A visible cover on the back of a glove finger has to clamp two soft bellows necks (at a finger's root only one) onto an air pipe, and stay on while each bellows pushes with 11 N along the pipe, or partly upward when its joint is bent. The pipe's axis is 11.5 mm above the cloth; its 9.7 mm beads stand 9.2 mm either side of the middle, the necks over them measure about 10.6 mm, and the bellows' folds begin 10.4 mm from the middle. The foot beneath is 10.6 mm wide, carries a saddle under each neck, 9.6 mm wide and hollowed to a radius of 5.2 mm, and offers two sprung hooks, 9.3 mm long, with backs 4.3 mm and tips 6.35 mm from the centre line, and undersides 18.45 mm above the cloth. Neighbouring fingers are 23 mm apart, and 260,000 covers are needed a year.

This is a small box, open below, injection moulded in ABS for a clean white face. It is 20 x 16 mm at the foot and 19.7 mm high, and sits 0.3 mm off the cloth. That leaves 7 mm to the next finger's cover.

Each end wall is 1.6 mm thick and has a U-shaped slot 10.4 mm wide, centred on the bead. Pushed down over a 10.6 mm neck, it squeezes the top and sides of the soft wall against the bead, and the foot's saddle backs the underside, so cover and foot make the seal without a clip.

Two windows in the top, 10 x 3.15 mm, uncover ledges on the side walls for the hooks. Even 22 N straight up, from both bellows, is only about 2 MPa on them. They leave 1 mm behind each hook, more than the 0.55 mm it must give, so a tool can press the hooks in and lift the cover off. The windows also let the cavity form the ledges, and the mould opens straight.

The part in build123d (millimetres):

```python
"""Block: the cover. z = 0 is its lower edge, 0.3 above the cloth; x runs along the pipe."""

import math
from build123d import *

FINE_SLOPE = math.tan(math.radians(0.6))  # draft of the walls, outside and inside
BLOCK_L, TIP_L, BLOCK_W, BLOCK_H, BLOCK_WALL, BLOCK_R, BLOCK_LIFT = 20, 11, 16, 20, 1.6, 1.2, 0.3
SLIT_Y = 3.3
SLIT_L = 10
TIP_SLIT_L = 4.4
TIP_SLIT_X = 0.7
SIDE_WALL = 2
HOOK = 0.55
BASE_T = 1.5
TOE_W = 7
AIR_Z = 11.5
SLOT_D = 10.4
THREAD_D = 0.5


def slab(x=(-500, 500), y=(-500, 500), z=(-500, 500)):
    return Solid.make_box(x[1] - x[0], y[1] - y[0], z[1] - z[0], Plane(origin=(x[0], y[0], z[0])))


def blade(length, width, tip, root, slope=FINE_SLOPE):
    """A rib or slot of that size at its tip, drafted toward its root."""
    grow = 2 * slope * abs(tip - root)
    return Solid.make_loft([Wire.make_rect(length + g, width + g, Plane.XY.offset(z)) for z, g in ((tip, 0), (root, grow))], ruled=True)


def block_slots(tip):
    """The U-slots that take the bellows' necks."""
    length, top, r = TIP_L if tip else BLOCK_L, AIR_Z - BLOCK_LIFT, SLOT_D / 2
    with BuildPart() as slots:
        with BuildSketch(Plane.YZ.offset(-length)):
            with Locations((0, top)):
                Circle(r)
            Polygon((-r - 0.15, -1), (r + 0.15, -1), (r, top), (-r, top), align=None)
        extrude(amount=length * (1 if tip else 2))
        if tip:  # only in the shorter cover at a fingertip, not made here: room for its foot's toe and stitches
            add(slab((0, length), (-TOE_W / 2 - 0.2, TOE_W / 2 + 0.2), (-1, BASE_T + THREAD_D - BLOCK_LIFT)))
    return slots.part


def block_room(tip):
    length, high = TIP_L if tip else BLOCK_L, BLOCK_H - BLOCK_LIFT - BLOCK_WALL
    return blade(length - 2 * BLOCK_WALL - 0.4, BLOCK_W - 2 * SIDE_WALL - 0.4, high, -1)


HOOK_TIP = BLOCK_W / 2 - SIDE_WALL - 0.2 + HOOK
tip = False

length, slit, x = (TIP_L, TIP_SLIT_L, TIP_SLIT_X) if tip else (BLOCK_L, SLIT_L, 0)
high = BLOCK_H - BLOCK_LIFT
with BuildPart() as block:
    add(blade(length - 0.4, BLOCK_W - 0.4, high, 0))
    fillet([e for e in block.edges() if e.center().Z > 1], BLOCK_R * 0.75)
    add([block_room(tip), block_slots(tip)], mode=Mode.SUBTRACT)
    add([slab((x - slit / 2, x + slit / 2), sorted((side * SLIT_Y, side * (HOOK_TIP + 0.1))), (high - BLOCK_WALL, high)) for side in (-1, 1)], mode=Mode.SUBTRACT)

result = block.part
```
